- Floor and lower side walls of a benchtop vacuum oven's cabinet, 454 mm wide and 603 mm deep. Cooling air enters through its sides. 400 a year.
- Positions count from the front face, the middle and the floor's underside.
- Four M8 feet: 25 mm from front and rear, 200 mm to each side. Two runners lie above them, with upright edges 218 mm from the middle.
- Oven, trays, valves and a person leaning on the door put (94 × 9.8) + 150 = 1,070 N on the feet.
- Four M4 screws from below hold the chamber's supports: 107 and 357 mm back, 180 mm to each side.
- The cover lands 126 mm up, over six 5 mm pins: 82, 310 and 538 mm back, 212 mm to each side.
- In front, a console takes two M4 screws, 110 mm to each side and 26 mm up. Wires cross above them.
- A removable rear panel has M4 screws 218 mm to each side, 32 and 96 mm up.

Floor, sides and all flanges are one sheet of 1.2 mm DC01 steel, punched, folded and powder-coated. A turret punch forms the louvres with the same set-up as the holes.

The sides turn inward at the top by 25 mm. That gives the cover a seat and leaves 10 mm of metal inside the pins' centres.

Front and rear have kerbs only 36 mm high, and the wires pass over the front one into the console. Upright flanges, 36 mm wide, close the corners beside the kerbs and carry the rear panel's four nuts. The seams between kerb and flange are welded.

Each side has eight upright louvres, 76 mm long. Each opens 2.8 mm over a mean length of 71 mm, so the sixteen give 16 × 2.8 × 71 = 3,200 mm² for air. They are pressed inward, which keeps the outside at 454 mm. They reach 5.2 mm in from the outer face and clear the runners' edges by 3.8 mm.

CAD program (CadQuery, mm):

```python
"""Base."""

import cadquery as cq

SHEET = 1.2
BEND = 2 * SHEET  # outside radius
GAP = 0.5  # between the edges of panels
WIDTH, DEPTH = 454, 603
HALF = WIDTH / 2
FOOT_H = 20
BASE_H = 126
SEAM_Z = FOOT_H + BASE_H
AXIS_Z = 410  # chamber, port, door and latch
SEAT_FLANGE = 25
KERB = 36
CLINCH = 5.4
CLEAR_4 = 5
LOUVRE_L, LOUVRE_W, LOUVRE_H, LOUVRE_PITCH = 76, 13, 4, 76
LOUVRE_Z = 60
LOUVRE_X = [-38 - LOUVRE_W / 2 - i * LOUVRE_PITCH for i in range(8)]
FOOT_STUD = 8
FOOT_Y = 200
FEET = [(x, s * FOOT_Y) for x in (-25, 25 - DEPTH) for s in (-1, 1)]
BACK_EDGE = 9
LOWER_SCREWS = [(s * (HALF - BACK_EDGE), z) for z in (AXIS_Z - BACK_EDGE, 160, 116, 52) for s in (-1, 1)]
KERB_SCREWS = [(y, KERB - 10) for y in (-110, 110)]
RIB_X = (-125, -250, -375)
SUPPORT_FOOT = 30
SUPPORT_X = RIB_X[::2]
SUPPORT_HALF = 195
SUPPORT_SCREWS = [(SUPPORT_FOOT * 0.6, s * (SUPPORT_HALF - 15)) for s in (-1, 1)]
FLOOR_SCREWS = [(x + u, y) for x in SUPPORT_X for u, y in SUPPORT_SCREWS]


def tube(plane, origin, width, height, length):
    """A sheet bent into a rectangular tube, centred on the origin and drawn out along the plane's normal."""
    outside, inside = (
        cq.Workplane(plane, origin=origin)
        .rect(width - 2 * BEND, height - 2 * BEND)
        .offset2D(radius)
        .extrude(length)
        for radius in (BEND, SHEET)
    )
    return outside.cut(inside)


def lowered(points, by):
    return [(u, z - by) for u, z in points]


def make_louvre():
    """The room under a louvre's hood, cut open along y = -LOUVRE_W / 2."""
    half = LOUVRE_L / 2
    slope = (
        cq.Workplane("YZ")
        .polyline([(-LOUVRE_W / 2, 0), (LOUVRE_W / 2, 0), (-LOUVRE_W / 2, LOUVRE_H)])
        .close()
        .extrude(half, both=True)
    )
    return (
        cq.Workplane("XZ")
        .polyline([(-half, 0), (half, 0), (half - LOUVRE_H, LOUVRE_H), (LOUVRE_H - half, LOUVRE_H)])  # angular ends
        .close()
        .extrude(LOUVRE_W / 2, both=True)
        .intersect(slope)
    )


BASE_HOLES = [
    (cq.Workplane("XY", origin=(0, 0, SHEET)), FEET, FOOT_STUD + 1),
    (cq.Workplane("XY", origin=(0, 0, SHEET)), FLOOR_SCREWS, CLEAR_4),
    (cq.Workplane("YZ"), KERB_SCREWS, CLEAR_4),
    (
        cq.Workplane("YZ", origin=(SHEET - DEPTH, 0, 0)),
        lowered([p for p in LOWER_SCREWS if p[1] < SEAM_Z], FOOT_H),
        CLINCH,
    ),
]

# The four seams between kerbs and upright flanges are TIG-welded; drawn open
kerb = HALF - KERB - GAP
louvres = [cq.Plane((x, s * HALF, LOUVRE_Z), (0, 0, s), (0, -s, 0)) for s in (-1, 1) for x in LOUVRE_X]

# Floor, sides and seat flanges
base = tube("YZ", (BEND - DEPTH, 0, BASE_H / 2), WIDTH, BASE_H, DEPTH - 2 * BEND).cut(
    cq.Workplane("XY", origin=(-DEPTH / 2, 0, BASE_H)).box(DEPTH + 10, WIDTH - 2 * SEAT_FLANGE, 10)
)

# Upright flanges at the four corners
ends = tube("XY", (-DEPTH / 2, 0, BEND), DEPTH, WIDTH, BASE_H - 2 * BEND).cut(
    cq.Workplane("XY", origin=(-DEPTH / 2, 0, BASE_H / 2)).box(DEPTH + 10, WIDTH - 2 * KERB, BASE_H + 10)
)

# Kerbs at front and back
kerbs = tube("XZ", (-DEPTH / 2, kerb, KERB), DEPTH, 2 * KERB, 2 * kerb).cut(
    cq.Workplane("XY", origin=(-DEPTH / 2, 0, KERB)).box(DEPTH + 10, WIDTH, KERB + 10, centered=(True, True, False))
)
base = base.union(ends).union(kerbs)

louvre = make_louvre().solids().val()
for plane in louvres:
    hood = louvre.moved(plane.location * cq.Location((0, 0, SHEET)))
    base = base.union(cq.Workplane(obj=hood))
for plane in louvres:
    base = base.cut(cq.Workplane(obj=louvre.moved(plane.location)))

for workplane, points, d in BASE_HOLES:
    base = base.cut(workplane.pushPoints(points).circle(d / 2).extrude(-SHEET))

result = base
```
